A spring balancer swings between two brackets on a pair of pivots. This part joins its cylinder to the bearing bush at each pivot.

All distances run outward from the cylinder's axis.
- The cylinder is steel tube of 304.8 mm with a 7.94 mm wall. Two opposite holes of 76 mm are cut through it.
- A piston travels past these holes inside the bore, so nothing may project inward.
- The bronze bush is 48.06 mm outside and begins at 145 mm. Its outer collar is 62 mm wide and 3 mm thick.
- A fixed 40 mm pin enters the bush. Its shoulder stands at 171 mm, and the collar needs 0.5 mm of play to it.
- The springs pull with up to 23 kN, shared by both pivots, while the cylinder swings slowly.
- The two bushes must end up in line.

200 pieces a year, for a dry hall with lint.

Each pivot carries 11.5 kN, and the tube's 7.94 mm wall is too short to hold a bush. A thick ring welded into the hole gives it length.

The ring is turned from S355, which welds well to the tube. It is 75.7 mm outside, so it drops into the 76 mm hole. It runs from 144.5 to 167.5 mm. The inner end stays level with the crown of the bore and out of the piston's way. The outer end leaves room for the 3 mm collar and 0.5 mm of play before the pin's shoulder.

The finished bore is 48 mm, a press fit for the bush, and leaves a wall of nearly 14 mm. Welding would pull two finished bores out of line, so each ring is turned with a smaller bore, of 45 mm, and both are bored together on the welded cylinder. The model shows the finished bore.

The pin presses on the bush with 11,500 / (40 x 22.5) = 13 MPa. The ring is 0.3 mm loose in its hole, so the weld carries the load, not the edge of the tube's wall. It is a fillet all round on the outside, with a throat of 4 mm, and sees 11,500 / (3.14 x 75.7 x 4) = 12 MPa in shear. The load's lever of under 9 mm adds less than 6 MPa, which is little for S355.

The model, in CadQuery:

```python
"""Trunnion, with its bore as finished on the welded cylinder; it is turned to 45 before welding."""

import cadquery as cq

EAR_GAP = 175
PIN_SHOULDER = EAR_GAP - 4  # the balancer runs between the pins' shoulders, clear of the cast ears
CAN_D = 304.8
CAN_WALL = 7.94
CAN_BORE = CAN_D - 2 * CAN_WALL
TRUNNION_D = 76
TRUNNION_BUSH_D = 48
TRUNNION_END = PIN_SHOULDER - 3.5

result = (
    cq.Workplane("XY")
    .workplane(offset=CAN_BORE / 2)
    .circle((TRUNNION_D - 0.3) / 2)
    .circle(TRUNNION_BUSH_D / 2)
    .extrude(TRUNNION_END - CAN_BORE / 2)
    .faces("|Z")
    .edges()
    .chamfer(0.5)
)
```
